- Front half of a small camera's housing, on a robot car's servo-driven head, so it must be light. 6,000 a year.
- Datum: barrel's centre; z along the lens, y up, mm.
- The rear half meets it at z 0: oval 31.5 x 24, end radius 10.5, 46 long. Its 2 x 8 tapping screws seat at z -4.2, at (±18, -1).
- Camera board, 42 x 24 x 1.2: front face at z -1.4; 2.2 holes at the screws and at (-9.5, -9), (9.5, 9), with sockets behind the last two.
- Lens 12 across on the axis; 3 mm lamp at (13.5, -8); microphone opening at (20.2, 7).
- Stem from below: 4 mm neck; head 6.2 with flats 4 apart, y -17.8 to -15.8.
- Snap-on end caps cover 3 mm spigots, 1.3 inside the oval.
- Trim sinks 0.5 into the front: ellipse 32 x 28.4, a 22-wide band over the top, a 7.2 disc round the lamp; 2.4 pegs at (±11, 0).
- Knocks of 5 N.

ABS moulds cleanly at a 1.5 mm wall and takes small tapping screws, and a thin wall keeps the tilting mass down. This half does the locating for the whole camera. Two 2 mm pegs, 4 mm long, pass through the board and go 2.7 mm into the rear half, so everything is aligned before a screw goes in. The screw posts stop at the board's face, z -1.4. The screws clamp the board there and still bite 5.2 mm into 1.65 mm pilots.

Half of a 9 mm collar wraps the stem. Its pocket follows the stem's flats with 0.03 mm of play, so the camera can't turn on the stem. The lens hole is 12.6 mm, which lets the lens turn for focus.

The spigots carry a 0.24 mm bead for the caps. Their parting flanks lean 3°, because the mould's halves shut on each other there. The trim's recess has 0.1 mm all round, and bosses behind its peg holes give glue a longer seat.

The part in CadQuery (millimetres):

```python
"""Front shell."""

import math
import cadquery as cq

DRAFT = 1
PIN_DRAFT = 0.5
SHUT_OFF = 3                        # the lean of faces along which a mould's halves shut on each other
PILOT_2 = 1.6                       # for a 2 mm tapping screw
PLAY = 0.15
BEAD = 0.24                         # rings that keep the end caps on
NECK_D = 4
BARREL_H, BARREL_D, BARREL_END_R, BARREL_WALL = 31.5, 24, 10.5, 1.5
BARREL_RISE = BARREL_H / 2 - BARREL_END_R
FLANK_R = ((BARREL_D / 2) ** 2 + BARREL_RISE ** 2 - BARREL_END_R ** 2) / (BARREL_D - 2 * BARREL_END_R)
SHELL_HALF_L, BARREL_HALF_L, SPIGOT_L, CAP_WALL = 23, 29.6, 3, 1.3
NECK_COLLAR_D, NECK_COLLAR_Y, STEM_HEAD_Y, STEM_HEAD_D, STEM_HEAD_H, COLLAR_BLEND = 9, -20.5, -17.8, 6.2, 2, 1.2
BEZEL_A = 16
BEZEL_B = 14.2
BEZEL_BAND = 11
BEZEL_SINK = 0.5
BEZEL_PEGS, BEZEL_PEG_Z, TRIM_PEG_D = [(-11, 0), (11, 0)], 8.6, 2.4
LAMP_AT = (13.5, -8)
MIC_HOLE_AT = (20.2, 7)
CAMERA_SCREWS = [(-18, -1), (18, -1)]
CAMERA_PEGS, CAMERA_PEG_D, CAMERA_PEG_L = [(-9.5, -9), (9.5, 9)], 2, 4   # from behind the bezel, through the board into the rear shell
CAMERA_BOARD_T = 1.2
CAMERA_BOARD_Z = -2.6
LENS_D = 12

UPRIGHT = cq.Plane(origin=(0, 0, 0), xDir=(1, 0, 0), normal=(0, 1, 0))
BOARD_FACE = CAMERA_BOARD_Z + CAMERA_BOARD_T


def boss(spots, d, z0, z1, draft=PIN_DRAFT, plane="XY"):
    """Round bosses or holes, d across at z0 and narrowing toward z1."""
    return (
        cq.Workplane(plane)
        .workplane(offset=z0)
        .pushPoints(spots)
        .circle(d / 2)
        .extrude(z1 - z0, taper=draft)
    )


def pad(xs, ys, z0, z1, draft):
    """A rectangular pad between the limits xs and ys at z0, narrowing toward z1."""
    return (
        cq.Workplane("XY", origin=(0, 0, z0))
        .center(sum(xs) / 2, sum(ys) / 2)
        .rect(xs[1] - xs[0], ys[1] - ys[0])
        .extrude(z1 - z0, taper=draft)
    )


def polar(r, degrees):
    return r * math.cos(math.radians(degrees)), r * math.sin(math.radians(degrees))


def both(half):
    return -half, half


def stem_head(play):
    """Two flats keep the camera from turning on its stem."""
    start = cq.Workplane(UPRIGHT).workplane(offset=STEM_HEAD_Y - play)
    length = STEM_HEAD_H + 2 * play
    flats = start.rect(STEM_HEAD_D + 2 * play + 1, NECK_D + 2 * play).extrude(length)
    return boss(
        [(0, 0)], STEM_HEAD_D + 2 * play, STEM_HEAD_Y - play, STEM_HEAD_Y - play + length, 0, UPRIGHT
    ).intersect(flats)


def oval(inset, x):
    """The barrel's section of four arcs, at x."""
    half_d = BARREL_D / 2
    meet = math.degrees(math.atan2(FLANK_R - half_d, BARREL_RISE))
    y, z = polar(BARREL_END_R - inset, meet)
    y += BARREL_RISE
    return (
        cq.Workplane("YZ", origin=(x, 0, 0))
        .moveTo(y, -z)
        .threePointArc((BARREL_H / 2 - inset, 0), (y, z))
        .threePointArc((0, half_d - inset), (-y, z))
        .threePointArc((inset - BARREL_H / 2, 0), (-y, -z))
        .threePointArc((0, inset - half_d), (y, -z))
        .close()
    )


def barrel(inset, half_length):
    return oval(inset, -half_length).extrude(2 * half_length)


def shell_room():
    return (
        barrel(BARREL_WALL, SHELL_HALF_L - 1.3)
        .intersect(pad(both(SHELL_HALF_L - 1.3), both(20), 0, 14, DRAFT))
        .union(barrel(2 * CAP_WALL, BARREL_HALF_L))
    )


def cap_ring(x):
    """A bead round the shells' spigot."""
    inset = CAP_WALL - BEAD
    slope = 0.6 * math.tan(math.radians(24))
    back, front = [
        cq.Solid.makeLoft([oval(inset, x).val(), oval(inset + slope, x + reach).val()], True)
        for reach in both(0.6)
    ]
    return cq.Workplane(obj=back).union(cq.Workplane(obj=front))


def shell_half():
    """The front half of the barrel, with a spigot at each end and half of the stem's collar."""
    spigots = barrel(CAP_WALL, SHELL_HALF_L + SPIGOT_L)
    for x in both(SHELL_HALF_L + SPIGOT_L / 2):
        spigots = spigots.union(cap_ring(x))
    spigots = spigots.intersect(pad(both(SHELL_HALF_L + SPIGOT_L), both(20), 0, 14, SHUT_OFF))
    return (
        barrel(0, SHELL_HALF_L)
        .union(boss([(0, 0)], NECK_COLLAR_D, NECK_COLLAR_Y, -12, 0, UPRIGHT))
        .edges("%BSPLINE")
        .fillet(COLLAR_BLEND)
        .intersect(pad(both(SHELL_HALF_L), (NECK_COLLAR_Y, 20), 0, 14, DRAFT))
        .union(spigots)
        .cut(shell_room())
        .cut(boss([(0, 0)], NECK_D + 0.04, NECK_COLLAR_Y, STEM_HEAD_Y, 0, UPRIGHT))
        .cut(stem_head(0.03))
        .cut(boss([(0, 0)], NECK_D - 0.4, STEM_HEAD_Y, STEM_HEAD_Y + STEM_HEAD_H + 0.4, 0, UPRIGHT))   # room for the stem's gate scar
    )


def bezel_blank(play, inner, outer):
    """The bezel's outline, between two insets of the barrel."""
    base = cq.Workplane("XY", origin=(0, 0, 1.5 - play))
    return (
        base.ellipse(BEZEL_A + play, BEZEL_B + play).extrude(14)
        .union(base.center(0, 12).rect(2 * (BEZEL_BAND + play), 12).extrude(14))
        .union(base.center(*LAMP_AT).circle(3.6 + play).extrude(14))
        .intersect(barrel(outer, 30))
        .cut(barrel(inner, 30))
    )


def inside_shell(spots, d, z):
    """Bosses that stand on the inside of a shell and end at z."""
    return boss(spots, d + 0.2, BARREL_D / 2, z).intersect(barrel(BARREL_WALL / 2, 30))


recess, posts = bezel_blank(0.1, BEZEL_SINK, -1), inside_shell(CAMERA_SCREWS, 4.2, BOARD_FACE)
seats, stands = inside_shell(BEZEL_PEGS, 4.2, BEZEL_PEG_Z), inside_shell(CAMERA_PEGS, 3.2, BOARD_FACE)
shell = (
    shell_half()
    .union(posts)
    .union(seats)
    .union(stands)
    .union(boss(CAMERA_PEGS, CAMERA_PEG_D, BOARD_FACE, BOARD_FACE - CAMERA_PEG_L))
    .faces("<Z")
    .edges()
    .chamfer(0.4)
    .cut(recess)
    .cut(boss([(0, 0)], LENS_D + 0.6, 0, BARREL_D, 0))
    .cut(boss([LAMP_AT], 3.3, 0, BARREL_D, 0))
    .cut(boss([MIC_HOLE_AT], 1.4, 0, BARREL_D, 0))
    .cut(boss(BEZEL_PEGS, TRIM_PEG_D + PLAY, 0, BARREL_D, 0))
    .cut(boss(CAMERA_SCREWS, PILOT_2 + 0.05, CAMERA_BOARD_Z, BARREL_D / 2 - BARREL_WALL))
)

result = shell
```
